Foot of a motorized lifting column. Datum: centre of underside, z up, mm.
- Bench: M6 holes, 25 grid.
- Uprights, 16 thick, on z 12. Left: x −46, y ±52; M5 from below at y ±9, ±45; 6 mm dowels at ±24. Right: x 46, y 18 to 52; M5 at 25, 45.
- Plates at |x| 64 to 76 descend to z 16: left y ±51, right −16 to 51.
- Bearing housing on z 22: pilot 28, four M4 on a 48 circle from 0°.
- Pulleys 59 and 32 across, 58.2 apart toward −45°, z 3.5 to 15.5, with belt; closed from below.
- Motor plate on z 22, sliding ±2 that way: M4 at (−12, −26), (0, 26), (12, ±26) in its axes.
- Lead clamp: M4 at (−11.5, −71), (14.5, −71).
- Covers: inner faces ±81.5, corners 93.9 from centre; M2.5 at z 16.8, ±37 all round, ±47 front and back.
- Upper stop: housing pushes down 2.9 kN, uprights pull up 2.6.

The base has to locate the uprights, the bearing and the motor from one piece, so I mill it from 6061 plate.

A 170 mm square flange, 13 mm thick, takes four sunk M6 screws on a 150 mm square, which is six pitches of the bench. Above it a plinth rises to z 22. Its faces carry the covers' threads, and its cut corners stay inside theirs.

Two wells go down to z 12. The uprights stand in them, and the descending plates get 4 mm below their lowest point. The right well has a knee, because the belt needs that corner.

The belt runs in a room 16 mm deep in the underside, which leaves 6 mm of metal under the bearing housing for the pilot and its threads. The room's wall is 31.5 mm from the screw's axis, too close for the belt to lift out of mesh. A recess 2.5 mm deep round it takes a sunk cover. The motor's opening is a slot, so that the small pulley can move 2 mm each way.

The part in CadQuery (millimetres):

```python
"""Base."""

import math
import cadquery as cq

PITCH = {2.5: 0.45, 3: 0.5, 4: 0.7, 5: 0.8, 6: 1}
CLEAR = {2.5: 2.9, 3: 3.4, 4: 4.8, 5: 5.8, 6: 6.6}  # ISO 273; coarse for M4 and M5, in whose play the guides and the nut are aligned
COUNTERBORE = {3: 6.5, 4: 8, 5: 10, 6: 11}
THREAD_DEPTH = {2.5: 5.5, 3: 7, 4: 9.5, 5: 11, 6: 11}
SUNK_D = 2.5
DOWEL_D = 6
DOWEL_SLIP = DOWEL_D + 0.03  # the dowels are pressed into the wide upright and the wide carriage, and slip into their mates
LEAD_IN = 0.5
BASE_W, BASE_R, BASE_T, BASE_CHAMFER = 170, 15, 13, 0.6
FOOT_PITCH, FOOT_SINK = 150, 6.5
DECK, FLOOR = 22, 12  # top of the plinth, and floor of the wells in which the uprights stand
PLINTH_FLAT = 50.5
WELL_X, WELL_Y, WELL_R = (35, 77.5), 55, 5.5
WELL_KNEE, WELL_TOE = (61, 15), -20
BELT_ROOM, BELT_ROOM_R = 16, (31.5, 19)  # too close round the large pulley for the belt to lift out of mesh
LID_SINK, LID_LAP, LID_PLAY = 2.5, 9, 0.3
MOTOR_HOLE, TENSION = 33, 2  # the motor slides this far each way
SHEET = 2
COLUMN = 83.5
PLINTH = COLUMN - SHEET
COVER_SCREW_Z = 16.8
PANEL_SCREW_X, WING_SCREW_X, SIDE_SCREW_Y = 37, 47, 37
CLAMP_AT = (1.5, -71)
CLAMP_SCREWS = 26
CARRIAGE_X = 70
GUIDE_H = 13
CARRIAGE_T, SEAT = 12, 2  # blocks and beam are let into the carriage plates this far
SEAT_X = CARRIAGE_X - CARRIAGE_T / 2 + SEAT
RAIL_X = SEAT_X - GUIDE_H
UPRIGHT_T = 16
SHOULDER = 1
UPRIGHT_X = RAIL_X + SHOULDER - UPRIGHT_T / 2
WIDE_FEET, NARROW_FEET, FOOT_DOWEL_Y, FEET_SINK = (-45, -9, 9, 45), (25, 45), 24, 5.5
FEET_SCREWS = [(-UPRIGHT_X, y) for y in WIDE_FEET] + [(UPRIGHT_X, y) for y in NARROW_FEET]
FOOT_DOWELS = [(-UPRIGHT_X, -FOOT_DOWEL_Y), (-UPRIGHT_X, FOOT_DOWEL_Y)]
PILOT_D = 28
FLANGE_PCD = 48
BELT_PITCH = 5
BELT_TEETH = 51
BIG_TEETH = 36
SMALL_TEETH = 18
BIG_R, SMALL_R = (n * BELT_PITCH / math.tau for n in (BIG_TEETH, SMALL_TEETH))
FREE_BELT = BELT_PITCH * (BELT_TEETH - (BIG_TEETH + SMALL_TEETH) / 2)
CENTRES = (FREE_BELT + math.sqrt(FREE_BELT**2 - 8 * (BIG_R - SMALL_R) ** 2)) / 4
BELT_ANGLE = -45
TENSION_SLOTS = [(i * 12, j * 26) for i in (-1, 0, 1) for j in (-1, 1)]  # six, so that the plate fits either way round
TENSION_SCREWS = [TENSION_SLOTS[k] for k in (0, 3, 4, 5)]  # those that a straight driver reaches past the beam and the motor's outlets
BELT_FRAME = cq.Location((0, 0, 0), (0, 0, 1), BELT_ANGLE)
MOTOR_FRAME = BELT_FRAME * cq.Location((CENTRES, 0, 0))
UPSIDE_DOWN = cq.Location((0, 0, 0), (1, 0, 0), 180)
BOTH_SIDES = [cq.Location((0, 0, 0), (0, 0, 1), angle) for angle in (0, 180)]
RIGHT = (1, 0, 0)
FRONT = (0, -1, 0)
BELOW = (0, 0, -1)


def facing(way, x, y, z):
    """The place of a hole or screw on a face that looks this way."""
    return cq.Location(cq.Plane(origin=(x, y, z), normal=way))


def level(points, z):
    """The places of holes or screws on a face that looks up."""
    return [cq.Location((x, y, z)) for x, y in points]


def polar(radius, angle):
    return radius * math.cos(math.radians(angle)), radius * math.sin(math.radians(angle))


def corners(width, height):
    return [(i * width / 2, j * height / 2) for i in (-1, 1) for j in (-1, 1)]


def bolt_circle(diameter, first=45):
    return [polar(diameter / 2, first + 90 * k) for k in range(4)]


LID_SCREWS = [cq.Location((x, 0, 0)) * cq.Location((*polar(r + LID_LAP / 2 - LID_PLAY, side * angle), 0))
              for x, r, angle in zip((0, CENTRES), BELT_ROOM_R, (110, 50)) for side in (-1, 1)]


def cut_at(body, places, tool):
    return body.cut(cq.Workplane().newObject([tool.moved(place) for place in places]))


def drilled(body, places, d, depth, mouth=0):
    """Plain holes or through threads, countersunk at 90 degrees to the diameter of the mouth."""
    body = cut_at(body, places, cq.Workplane().circle(d / 2).extrude(-depth).val())
    if mouth:
        sink = (mouth - d) / 2
        cone = cq.Solid.makeCone(d / 2, mouth / 2, sink, cq.Vector(0, 0, -sink), cq.Vector(0, 0, 1))
        body = cut_at(body, places, cone)
    return body


def tapped(body, places, d):
    """Blind threads, drilled three pitches deeper."""
    depth = THREAD_DEPTH[d]
    body = drilled(body, places, d, depth)
    return drilled(body, places, d - PITCH[d], depth + 3 * PITCH[d])


def seat(body, places, d, depth):
    """Reamed or bored holes with a lead-in."""
    return drilled(body, places, d, depth, d + 2 * LEAD_IN)


def counterbored(body, places, d, sink, depth):
    body = drilled(body, places, CLEAR[d], depth)
    return drilled(body, places, COUNTERBORE[d], sink)


def belt_outline(big, small):
    """Two radii about the screw and the motor, and their common tangents."""
    wrap = math.degrees(math.acos((big - small) / CENTRES))
    (ax, ay), (bx, by) = polar(big, wrap), polar(small, wrap)
    return (
        cq.Workplane(cq.Plane(BELT_FRAME))
        .moveTo(ax, ay)
        .threePointArc((-big, 0), (ax, -ay))
        .lineTo(CENTRES + bx, -by)
        .threePointArc((CENTRES + small, 0), (CENTRES + bx, by))
        .close()
    )


def column_screws(reach, z):
    """A row of screws through the panels and the side covers' wings, front and back."""
    return [side * facing(FRONT, k * x, -reach, z) for side in BOTH_SIDES for x in (PANEL_SCREW_X, WING_SCREW_X) for k in (-1, 1)]


def side_screws(reach):
    return [side * facing(RIGHT, reach, k * SIDE_SCREW_Y, COVER_SCREW_Z) for side in BOTH_SIDES for k in (-1, 1)]


base = (
    cq.Workplane("XY")
    .rect(BASE_W, BASE_W)
    .extrude(BASE_T)
    .edges("|Z")
    .fillet(BASE_R)
    .faces(">Z")
    .edges()
    .chamfer(BASE_CHAMFER)
)
plinth = (
    cq.Workplane("XY", origin=(0, 0, BASE_T))
    .rect(2 * PLINTH, 2 * PLINTH)
    .extrude(DECK - BASE_T)
    .edges("|Z")
    .chamfer(PLINTH - PLINTH_FLAT)
)
base = base.union(plinth)

# Wells for the uprights and the carriage plates
(near, far), (knee_x, knee_y) = WELL_X, WELL_KNEE
wide_well = (
    cq.Workplane("XY", origin=(-(near + far) / 2, 0, FLOOR))
    .rect(far - near, 2 * WELL_Y)
    .extrude(DECK - FLOOR)
    .edges("|Z")
    .fillet(WELL_R)
)
narrow_well = (
    cq.Workplane("XY", origin=(0, 0, FLOOR))
    .polyline([(near, knee_y), WELL_KNEE, (knee_x, WELL_TOE), (far, WELL_TOE), (far, WELL_Y), (near, WELL_Y)])
    .close()
    .extrude(DECK - FLOOR)
    .edges("|Z")
    .fillet(WELL_R)
)
base = base.cut(wide_well).cut(narrow_well)

# The belt runs in a room in the underside, behind a sunk cover
base = base.cut(belt_outline(*BELT_ROOM_R).extrude(BELT_ROOM))
base = base.cut(belt_outline(*(r + LID_LAP for r in BELT_ROOM_R)).extrude(LID_SINK))
base = base.cut(cq.Workplane(cq.Plane(MOTOR_FRAME)).slot2D(2 * TENSION + MOTOR_HOLE, MOTOR_HOLE).extrude(DECK))
base = tapped(base, [BELT_FRAME * place * cq.Location((0, 0, LID_SINK)) * UPSIDE_DOWN for place in LID_SCREWS], SUNK_D)

feet = level(corners(FOOT_PITCH, FOOT_PITCH), BASE_T)
base = drilled(base, feet, CLEAR[6], BASE_T)
base = seat(base, feet, COUNTERBORE[6], FOOT_SINK)
base = counterbored(base, [facing(BELOW, x, y, 0) for x, y in FEET_SCREWS], 5, FEET_SINK, FLOOR)
base = seat(base, level(FOOT_DOWELS, FLOOR), DOWEL_SLIP, FLOOR)
base = seat(base, level([(0, 0)], DECK), PILOT_D, DECK - BELT_ROOM)
base = drilled(base, level(bolt_circle(FLANGE_PCD, 0), DECK), 4, DECK - BELT_ROOM)
base = tapped(base, [MOTOR_FRAME * place for place in level(TENSION_SCREWS, DECK)], 4)
base = tapped(base, level([(CLAMP_AT[0] + k * CLAMP_SCREWS / 2, CLAMP_AT[1]) for k in (-1, 1)], DECK), 4)
base = tapped(base, column_screws(PLINTH, COVER_SCREW_Z) + side_screws(PLINTH), SUNK_D)

result = base
```
